Where the harness of a palletizing robot leaves the top of its rotating waist tube, this part grips the lines, so that the half turn of twist either way stays in the length below. The tube's bore is 100 mm. Nine lines pass: three power cables of 14 mm, one of 11 mm, four signal cables of 9 mm and an air hose of 10 mm. They are threaded before their plugs are fitted, and must not chafe on each other or on the steel. Air is dusty, at 0 to 45 °C. One part per robot makes 150 a year.

A rubber disc that is slightly too large for the tube holds itself and the lines at once. It is 101 mm across in a 100 mm bore, and the squeeze closes the holes, cut to the lines' own diameters, round each line. A thickness of 12 mm gives length to grip.

Eight holes lie on a 66 mm circle, and one 9 mm signal cable takes the centre, where twisting moves it least. Neighbours on the circle are 25.3 mm apart, which leaves 11.3 mm of rubber between two 14 mm cables and 10.5 mm out to the rim. The four power cables sit side by side, with the hose and the other signal cables opposite.

The holes need no slits, as the lines go through before their plugs. EPDM sheet is cut by water jet, with no mould to pay for; a laser would char holes 12 mm deep and leave them tapered.

The model, in build123d:

```python
"""Sleeve grommet."""

import math
from collections import namedtuple
from build123d import *

def polar(radius, angle):
    return radius * math.cos(math.radians(angle)), radius * math.sin(math.radians(angle))


def bolt_circle(diameter, count, start=0.0):
    return [polar(diameter / 2, start + 360 * k / count) for k in range(count)]


NEAR, FAR = -1, 1  # the robot's right and left side
PRESS = 0.08
SLIP = 0.04
STANDING = 0.014  # the play in an inner ring whose load stands still, or that slides to take its preload (g6)
LEAD_IN = 1  # the chamfer of seats and shafts
Centre = namedtuple("Centre", "bearing wall length screw bolts flange")
WAIST_CENTRE = Centre((110, 140, 16), 5, 276, 8, bolt_circle(170, 6), 190)  # 61822
SLEEVE_STEP = 3  # a sleeve's press seat is so much larger than its tube
SOCKET_Y = (-56, 4)
UNION_Y = 62
Lane = namedtuple("Lane", "d y z at")
POWER_D, WRIST_POWER_D, ENCODER_D, HOSE_D, BUNDLE_R = 14, 11, 9, 10, 33
LOW_LANE = 84
HIGH_LANE = 104
GROMMET = 12
SLOTS = [*bolt_circle(2 * BUNDLE_R, 8, 22.5), (0, 0)]
LANES = {motor: [Lane(d, y + shift, z, SLOTS[slot]) for d, y, slot in zip((power, ENCODER_D), SOCKET_Y, slots)] for motor, power, shift, z, slots in (
    ("waist", POWER_D, -9, HIGH_LANE, (5, 8)), (NEAR, POWER_D, 9, LOW_LANE, (7, 1)), (FAR, POWER_D, -9, LOW_LANE, (6, 0)), ("wrist", WRIST_POWER_D, 9, HIGH_LANE, (4, 3)))}
HOSE_LANE = Lane(HOSE_D, UNION_Y, HIGH_LANE, SLOTS[2])
CLEAR = {3: 3.4, 4: 4.5, 5: 5.5, 6: 6.6, 8: 9, 10: 11, 12: 13.5, 16: 17.5, 20: 22}
Turning = namedtuple("Turning", "start outside bore cuts chamfer", defaults=[(), (), LEAD_IN])


def sleeve(centre, ring):
    """ring: how far under the collar the bearing's seat ends. Below it the tube slides through the bearing and runs in the lip seal."""
    d = centre.bearing[0]
    return Turning(-centre.length + 4, [(d - SLIP, centre.length - 4 - ring), (d - STANDING, ring - 20), (d + SLEEVE_STEP + PRESS, 20), (d + 10, 4)], [(d - 2 * centre.wall, centre.length)], chamfer=0.8)


WAIST_SLEEVE = sleeve(WAIST_CENTRE, 88)
Plate = namedtuple("Plate", "size thick bolts screw sunk windows tapped", defaults=[False, (), ()])
ALL_LANES = [*sum(LANES.values(), []), HOSE_LANE]
GROMMET_D = WAIST_SLEEVE.bore[0][0] + 1
SLEEVE_GROMMET = Plate((GROMMET_D, GROMMET_D, GROMMET_D / 2), GROMMET, [], 4, windows=[(*c.at, c.d, c.d, c.d / 2) for c in ALL_LANES])


def sink_d(d):
    """ISO 10642."""
    return 2.24 * d


plate = SLEEVE_GROMMET

with BuildPart() as part:
    with BuildSketch():
        for (u, v, w, h, r), mode in [((0, 0, *plate.size), Mode.ADD), *((window, Mode.SUBTRACT) for window in plate.windows)]:
            with Locations((u, v)):
                Circle(r, mode=mode) if w == h == 2 * r else RectangleRounded(w, h, r, mode=mode)
        if plate.tapped:
            with Locations(*plate.tapped):
                Circle(2, mode=Mode.SUBTRACT)
    extrude(amount=plate.thick)
    if plate.bolts:
        with Locations(*[(u, v, plate.thick) for u, v in plate.bolts]):
            CounterSinkHole(CLEAR[plate.screw] / 2, sink_d(plate.screw) / 2, plate.thick, 90) if plate.sunk else Hole(CLEAR[plate.screw] / 2, plate.thick)

result = part.part
```
